This is the top cover of a toy quadcopter with four arms at 90°. Distances run along an arm from the middle, heights from the seam with the lower shell.

- Rim to match: waist 68 mm across, arm 18.4 mm wide at 88, pod of 16.5 mm radius round the rotor's axis at 113.1.
- 1.4 mm screws come from below at 125.7; at 113.1, 12.6 either side; and at 66, 8.5 either side.
- The first three clamp a drive carrier, whose clamped faces are at the seam.
- A 4.2 mm rotor sleeve passes through at 113.1.
- Hold down a 7 mm motor (at 102.3, top 14.8 up) and a light strip (centred at 67.5, top 4 below the seam).
- Hold down the slide switch, centred 4 left of the middle and 29.4 behind it, top 0.1 below the seam.
- Guard: a 1.4 mm screw 8.6 outboard of the rotor's axis; 2 mm pegs 5.2 outboard, 6 either side.
- Cool the motors. Cover an aerial 9.3 high in the middle.
- Rotor lift 0.5 N each. Light and cheap; 100,000 a year.

Lift hardly loads this cover, so weight and filling set the wall: 0.9 mm of injection-moulded ABS. One gate in the middle feeds the four arms alike, 130 mm to each tip.

The motor caps are part of the shell, which saves four pieces and their joints. Each has six slots 2.1 mm wide for air. A small post inside stops 0.1 mm above the motor, and two longer posts in each arm hold the light strip. A rib at the rear ends at the seam, 0.1 mm above the switch.

Bosses 3.2 mm across take the screws. Those at 66 mm run 1.8 mm below the seam as spigots and locate the lower shell. The pod's bosses end at the seam, on the carrier.

The sleeve's hole is 4.8 mm, 0.3 mm clear all round. Under the guard's seat stand a boss with 3.4 mm of thread and two sockets. The arm vents' sides lean 3°, so the mould's halves can shut on each other there without a slide.

The part in build123d (millimetres):

```python
"""Upper shell.

x points right, y forward and z up from the floor under the legs, so the seam is at z = 77.
s runs along an arm from the middle, and t across it.
"""

import math
from functools import cache
from build123d import *

ROTOR_SPACING = 160
ROTOR_S = ROTOR_SPACING / math.sqrt(2)
ARM_ANGLES = (45, 135, 225, 315)
SEAM_Z = 77
WALL = 0.9
DRAFT, SHUT_OFF = 1, 3  # degrees; the second where the mould's halves shut on each other
HULL_ROWS = (
    (0, 15.5, 21, 2.1, 14.8, 3),
    (34, 15, 17.5, 2.1, 14.6, 3),
    (50, 13.8, 14, 2.1, 13.4, 2.7),
    (65, 11.8, 11.5, 2.1, 10.5, 2.5),
    (80, 9.7, 9.5, 2.2, 8, 2.4),
    (88, 9.2, 9, 2.2, 7, 2.3),
    (96, 10.5, 9, 2.4, 7, 2.2),
    (104, 14.2, 9, 2.45, 7, 2.2),
    (ROTOR_S, 16.5, 9, 2.45, 7, 2.2),
)
WAIST_SPREAD = 18  # how much two neighbouring arms fill out where they meet
ARM_FREE_S = (30, 80)  # between these an arm grows out of the body
RIM_LEAN = 0.1  # gives the hull its draft at the seam
CAP_S, CAP_R, CAP_TOP_Z, CAP_FOOT_Z, CAP_SHOULDER, CAP_DRAFT = 100.3, 9.7, 94.2, 81, 4.5, 4
CAP_BLEND = 2.5
CAP_SLOT_ANGLES, CAP_SLOT_W, CAP_SLOT_R, CAP_SLOT_Z = (48, 95, 138), 2.1, 6.2, 86.8
COLLAR_FOOT, COLLAR_TOP, SHAFT_HOLE_D = (5.6, 85.2), (3.3, 89.5), 4.8  # radius and z
SEAT_ARC, SEAT_SWEEP = ((5, 85.55), (9, 85.3), (13.8, 83.4)), 116  # the guard's seat: radius and z
GUARD_SCREW_R, GUARD_RECESS_D, GUARD_RECESS_Z = 8.6, 4.2, 83
GUARD_PEG, GUARD_PEG_D = (5.2, 6), 2
GUARD_BOSS_Z, GUARD_SOCKET_Z = 79.6, 82.4  # 3.4 of thread for the guard's screw, and 3 of socket for each peg
POD_SLOT, POD_SLOT_ANGLE, POD_SLOT_L, POD_SLOT_Z = (106, 11.5), 17, 7, 82
VENT_FIRST, VENT_STEP, VENT_COUNT = (51.5, 7.4), (3.3, 0.4), 4
VENT_W, VENT_L, VENT_ANGLE, VENT_SLOPE, VENT_FLOOR_Z = 1.2, 11, 123, 40, 80.5
GROOVE_PATH = ((-52, 62), (-45, 47), (-33.5, 27), (-14, 0), (2, -16), (26, -34), (46, -43), (64, -46))
GROOVE_W, GROOVE_DEPTH, GROOVE_END_Z, GROOVE_STEPS = 0.7, 0.3, 80, 60
PILOT_D = 1.1
BOSS_D = 3.2
EYE_R = 12.6  # three of them stand round the rotor's axis, and clamp the carrier
TIP_SCREW, POD_SCREW, ARM_SCREW = (ROTOR_S + EYE_R, 0), (ROTOR_S, EYE_R), (66, 8.5)
SPIGOT_Z = 75.2
PILOT_TOP_Z = 81
FIT = 0.1
LEAD_IN = 0.3
LENS_S = 67.5
STRIP_T = 0.8
STRIP_Z = 72.2
KEEPER_PITCH, KEEPER_D, KEEPER_Z = 21.2, 1.8, STRIP_Z + STRIP_T + FIT
MODULE = 0.3
PINION_TEETH = 9
GEAR_TEETH = 63
CENTRES = MODULE * (PINION_TEETH + GEAR_TEETH) / 2
MOTOR_L = 20.4
MOTOR_Z = 71.4
MOTOR_S = ROTOR_S - CENTRES
SLEEVE_Z = 84.5
SWITCH_SIZE = (8.6, 4.7, 4.4)
SWITCH_X = -4
SWITCH_Y = -29.4
LEVER_L = 5
LEVER_TIP_Y = SWITCH_Y - SWITCH_SIZE[1] / 2 - LEVER_L
SIDES = (1, -1)
ARMS = [Rot(0, 0, angle) for angle in ARM_ANGLES]


def tan(degrees):
    return math.tan(math.radians(degrees))


def both(s, t):
    """A place on each side of the arm's axis."""
    return [(s, side * t) for side in SIDES]


def on_arms(shapes):
    return [arm * shape for arm in ARMS for shape in shapes]


def post(x, y, z0, z1, d, draft=DRAFT):
    """A round post or hole of diameter d at z0, which widens toward z1 by its draft."""
    plane = Plane((x, y, z0), z_dir=(0, 0, z1 - z0))
    high = abs(z1 - z0)
    return Solid.make_cone(d / 2, d / 2 + high * tan(draft), high, plane) if draft else Solid.make_cylinder(d / 2, high, plane)


def spigot(x, y, z0, z1, d):
    """A locating post that hangs from z0 down to z1, with a lead-in at its end."""
    return post(x, y, z0, z1 + LEAD_IN, d, 0) + post(x, y, z1 + LEAD_IN, z1, d, -45)


def block(xs, ys, zs):
    return Solid.make_box(*(abs(b - a) for a, b in (xs, ys, zs)), Plane((min(xs), min(ys), min(zs))))


def rib(xs, ys, z0, z1, draft=DRAFT / 2):
    """A rectangle at z0 that widens toward z1 by its draft."""
    grow = 2 * abs(z1 - z0) * tan(draft)
    ends = [Wire.make_rect(abs(xs[1] - xs[0]) + g, abs(ys[1] - ys[0]) + g, Plane((sum(xs) / 2, sum(ys) / 2, z))) for z, g in ((z0, 0), (z1, grow))]
    return Solid.make_loft(ends, ruled=True)


def slot(x, y, angle, length, width, z0, z1, draft=0):
    """A round-ended bar whose first end is centred on x, y at z0, and which widens toward z1 by its draft."""
    with BuildPart() as bar:
        with BuildSketch(Plane((x, y, z0)).rotated((0, 0, angle))):
            with Locations(((length - width) / 2, 0)):
                SlotOverall(length, width)
        if draft:
            grow = 2 * abs(z1 - z0) * tan(draft)
            with BuildSketch(Plane((x, y, z1)).rotated((0, 0, angle))):
                with Locations(((length - width) / 2, 0)):
                    SlotOverall(length + grow, width + grow)
            loft(ruled=True)
        else:
            extrude(amount=z1 - z0)
    return bar.solid()


def along_rows(rows, x):
    """The sizes at x, on smooth curves through the rows, which start and end level."""
    def slope(i, c):
        if i in (0, len(rows) - 1):
            return 0
        a, b, d = rows[i - 1:i + 2]
        return ((b[c] - a[c]) / (b[0] - a[0]) * (d[0] - b[0]) + (d[c] - b[c]) / (d[0] - b[0]) * (b[0] - a[0])) / (d[0] - a[0])

    k = max(i for i in range(len(rows) - 1) if rows[i][0] <= x)
    step = rows[k + 1][0] - rows[k][0]
    u = (x - rows[k][0]) / step
    return [(1 + 2 * u) * (1 - u) ** 2 * rows[k][c] + u * (1 - u) ** 2 * step * slope(k, c)
            + u * u * (3 - 2 * u) * rows[k + 1][c] + u * u * (u - 1) * step * slope(k + 1, c) for c in range(1, len(rows[0]))]


def fade(x, start, end):
    u = min(max((x - start) / (end - start), 0), 1)
    return 1 - u * u * (3 - 2 * u)


def hull_level(point, side):
    """Negative inside the hull, 0 on it. The point is s, t and the height from the seam."""
    t, s = sorted((abs(point[0]), abs(point[1])))
    body = fade(s, *ARM_FREE_S)
    station = math.sqrt(s * s + body * t * t)
    half, *sizes = along_rows(HULL_ROWS, min(station, 2 * ROTOR_S - station))
    high, fullness = sizes[:2] if side > 0 else sizes[2:]
    across, up = s * t / half / math.sqrt(station ** 2 + body * WAIST_SPREAD ** 2), point[2] / high
    return across ** fullness + (1 - RIM_LEAN) * abs(up) ** fullness + RIM_LEAN * up - 1


def hull_reach(s, way, side, t=0):
    """Where a ray from the seam's plane, on the arm's axis or t beside it, meets the hull."""
    near, far = 0, 1.6
    for _ in range(34):
        mid = (near + far) / 2
        point = (s + way[0] * mid, t + way[1] * mid, way[2] * mid)
        near, far = (mid, far) if hull_level(point, side) < 0 else (near, mid)
    return point


def hull_section(s, side, inset):
    """A quarter outline from the seam to the arm's spine. The first lies across the waist, the last across the pod."""
    half, *sizes = along_rows(HULL_ROWS, s)
    wide, high = half + WAIST_SPREAD * fade(s, 0, 50), sizes[0 if side > 0 else 2]
    turn, points = math.radians(90 - 45 * fade(s, 0, ARM_FREE_S[1])), []
    for k in range(11):
        rise = math.radians(9 * k)
        point = hull_reach(s, (wide * math.cos(rise) * math.cos(turn), wide * math.cos(rise) * math.sin(turn), high * math.sin(rise)), side)
        level = lambda i, d: hull_level([c + d * (i == j) for j, c in enumerate(point)], side)
        normal = Vector(*(level(i, 1e-3) - level(i, -1e-3) for i in range(3 if k else 2))).normalized()
        x, y, z = Vector(point) - normal * inset
        points.append((x, y, SEAM_Z + side * z))
    return Edge.make_spline(points, parameters=list(range(11)))


@cache
def hull(side, inset=0):
    """The X-shaped body above (1) or below (-1) the seam, smaller all round by inset: one lofted flank, mirrored and patterned, and a turned nose on each pod."""
    stations = [ROTOR_S * k / 44 for k in range(44)] + [ROTOR_S - 0.6, ROTOR_S]
    sections = [hull_section(s, side, inset) for s in stations]
    flank = Shell.make_loft([Wire([section]) for section in sections]).face()
    nose = Face.revolve(flank.edges().sort_by(Axis.X)[-1], -180, Axis((ROTOR_S, 0, 0), (0, 0, 1)))
    faces = [face.rotate(Axis.Z, angle) for angle in ARM_ANGLES for face in (flank, flank.mirror(Plane.XZ), nose)]
    rim = Wire([edge for face in faces for edge in face.edges() if abs(edge.center().Z - SEAM_Z) < 1e-3])
    return Solid(Shell([*faces, Face(rim)]))


POD_SCREWS = [TIP_SCREW, *both(*POD_SCREW)]
SHELL_SCREWS = [*POD_SCREWS, *both(*ARM_SCREW)]


def toward_wall(t):
    return 0 if t == 0 else math.copysign(90, t)


def pilot_hole(s, t, mouth_z):
    return post(s, t, PILOT_TOP_Z, mouth_z, PILOT_D - FIT / 2, DRAFT / 2)


def motor_cap(inset):
    foot, top = CAP_R - inset, CAP_TOP_Z - inset
    shoulder = foot - (top - CAP_FOOT_Z) * tan(CAP_DRAFT)
    with BuildPart() as cap:
        with BuildSketch(Plane.XZ) as profile:
            Polygon((0, CAP_FOOT_Z), (foot, CAP_FOOT_Z), (shoulder, top), (0, top), align=None)
            fillet(profile.vertices().group_by(Axis.Y)[-1].sort_by(Axis.X)[-1], CAP_SHOULDER - inset)
        revolve(axis=Axis.Z)
    return Pos(CAP_S, 0) * Rot(0, 0, 90) * cap.solid()


def pod_crown():
    """The collar round the shaft, and the seat on which a guard can be screwed."""
    with BuildPart() as collar:
        with BuildSketch(Plane.XZ):
            with BuildLine():
                RadiusArc(COLLAR_FOOT, COLLAR_TOP, 7)
                Polyline(COLLAR_TOP, (0, COLLAR_TOP[1]), (0, COLLAR_FOOT[1]), COLLAR_FOOT)
            make_face()
        revolve(axis=Axis.Z)
    (inner, _), _, (outer, edge_z) = SEAT_ARC
    with BuildPart() as seat:
        with BuildSketch(Plane.XZ.rotated((0, 0, -SEAT_SWEEP / 2))):
            with BuildLine():
                ThreePointArc(*SEAT_ARC)
                Polyline(SEAT_ARC[-1], (outer + 0.3, edge_z - 2), (inner, edge_z - 2), SEAT_ARC[0])
            make_face()
        revolve(axis=Axis.Z, revolution_arc=SEAT_SWEEP)
    return [Pos(ROTOR_S, 0) * collar.solid(), Pos(ROTOR_S, 0) * seat.solid()]


def arm_vent(s, t, angle):
    """It runs down the flank from s, t. It has its width at the skin, and its sides lean so that it narrows through the wall."""
    reach, top = 3, SEAM_Z + hull_reach(s, (0, 0, HULL_ROWS[0][2]), 1, t)[2]
    with BuildPart() as vent:
        for rise in (-reach, reach):
            grow = 2 * rise * tan(SHUT_OFF)
            with BuildSketch(Plane((-VENT_W / 2, 0, top + VENT_W / 2 + rise)).rotated((0, VENT_SLOPE, 0))), Locations((VENT_L, 0)):
                SlotOverall(2 * VENT_L + 2 * grow, VENT_W + grow)
        loft(ruled=True)
        split(bisect_by=Plane.XY.offset(VENT_FLOOR_Z))
    return Location((s, t), angle) * vent.solid()


@cache
def upper_openings():
    """Vents, slots and holes of the four arms."""
    top, cuts = CAP_TOP_Z + 2, []
    for side in SIDES:
        for k in range(VENT_COUNT):
            s, t = (first + k * step for first, step in zip(VENT_FIRST, VENT_STEP))
            cuts.append(arm_vent(s, side * t, side * VENT_ANGLE))
        for angle in CAP_SLOT_ANGLES:
            cuts.append(Pos(CAP_S, 0) * Rot(0, 0, side * angle) * slot(CAP_SLOT_R + CAP_SLOT_W / 2, 0, 0, 4.4, CAP_SLOT_W, CAP_SLOT_Z, top, DRAFT))
        cuts.append(Pos(POD_SLOT[0], side * POD_SLOT[1]) * Rot(0, 0, side * POD_SLOT_ANGLE) * block((-POD_SLOT_L / 2, POD_SLOT_L / 2), (0, side * 5), (POD_SLOT_Z, CAP_SLOT_Z - 0.5)))
        cuts.append(post(ROTOR_S + GUARD_PEG[0], side * GUARD_PEG[1], GUARD_SOCKET_Z, top, GUARD_PEG_D, 0))
    cuts.append(post(ROTOR_S, 0, SLEEVE_Z - 0.5, top, SHAFT_HOLE_D))
    cuts.append(post(ROTOR_S + GUARD_SCREW_R, 0, GUARD_RECESS_Z, top, GUARD_RECESS_D) + post(ROTOR_S + GUARD_SCREW_R, 0, GUARD_BOSS_Z, GUARD_RECESS_Z, PILOT_D, 0))
    return on_arms(cuts)


def on_crown(place):
    """The point of the upper hull over a place in plan."""
    s, t, _ = place.rotate(Axis.Z, -ARM_ANGLES[0])
    return Vector(place.X, place.Y, SEAM_Z + hull_reach(s, (0, 0, HULL_ROWS[0][2]), 1, t)[2])


def grooves():
    """Two fine curved V-grooves, mirror images of each other, that cross left of the middle and run out on the flanks."""
    path, sections = Edge.make_spline([Vector(point) for point in GROOVE_PATH]), []
    for k in range(GROOVE_STEPS + 1):
        place, across = path @ (k / GROOVE_STEPS), (path % (k / GROOVE_STEPS)).rotate(Axis.Z, 90) * GROOVE_W / 2
        root, banks = on_crown(place) - Vector(0, 0, GROOVE_DEPTH), [on_crown(place + across * side) for side in SIDES]
        if min(bank.Z for bank in banks) > GROOVE_END_Z:
            sections.append(Wire.make_polygon([root, *(bank * 2 - root for bank in banks)]))
    groove = Solid.make_loft(sections)
    return [groove, groove.mirror(Plane.XZ)]


@cache
def upper_skin():
    with BuildPart() as skin:
        add(hull(1))
        for arm in ARMS:
            add(arm * motor_cap(0))
            fillet(skin.edges(Select.NEW), CAP_BLEND)
        for groove in grooves():
            add(groove, mode=Mode.SUBTRACT)
        add(on_arms(pod_crown()))
        add(upper_openings(), mode=Mode.SUBTRACT)
    return skin.part


def keepers(top_z):
    """Two posts hold each light strip on its lens, and back the lens against a push"""
    return [post(LENS_S + side * KEEPER_PITCH / 2, 0, KEEPER_Z, top_z, KEEPER_D, DRAFT / 2) for side in SIDES]


def guard_bosses():
    """Under the guard's seat: the boss for its screw, tied to the tip's boss, and the sockets for its two pegs"""
    s, top = ROTOR_S + GUARD_SCREW_R, COLLAR_TOP[1]
    return [post(s, 0, GUARD_RECESS_Z - WALL, top, GUARD_RECESS_D + 2 * WALL), post(s, 0, GUARD_BOSS_Z, top, BOSS_D),
            rib((s, TIP_SCREW[0]), (-WALL, WALL), GUARD_BOSS_Z, top),
            *(post(*place, GUARD_SOCKET_Z, top, GUARD_PEG_D + 2 * WALL) for place in both(ROTOR_S + GUARD_PEG[0], GUARD_PEG[1]))]


@cache
def upper_room():
    """The hollow of the upper shell, between its screw bosses and the stops that hold the motors, lights and switch down"""
    bosses = [slot(s, t, toward_wall(t), 2 * BOSS_D, BOSS_D, SEAM_Z, SEAM_Z + 11, DRAFT / 2) for s, t in SHELL_SCREWS]
    bosses += guard_bosses()
    bosses.append(post(MOTOR_S + 2.4, 0, MOTOR_Z + MOTOR_L + FIT, CAP_TOP_Z, 1.6))
    with BuildPart() as room:
        add(hull(1, WALL))
        add(on_arms([motor_cap(WALL)]))
        add([*on_arms(bosses + keepers(CAP_TOP_Z)), rib((SWITCH_X - WALL / 2, SWITCH_X + WALL / 2), (LEVER_TIP_Y, SWITCH_Y + 1), SEAM_Z, CAP_TOP_Z)], mode=Mode.SUBTRACT)
        add(on_arms([pilot_hole(s, t, SEAM_Z) for s, t in SHELL_SCREWS]))
    return room.part


def upper_spigots():
    """What reaches below the seam: the bosses in the middle of each arm, which enter those of the lower shell, and the keepers"""
    return on_arms([spigot(s, t, SEAM_Z, SPIGOT_Z, BOSS_D) - pilot_hole(s, t, SPIGOT_Z) for s, t in both(*ARM_SCREW)] + keepers(SEAM_Z))


with BuildPart() as shell:
    add(upper_skin())
    add(upper_room(), mode=Mode.SUBTRACT)
    add(upper_spigots())

result = shell.part
```
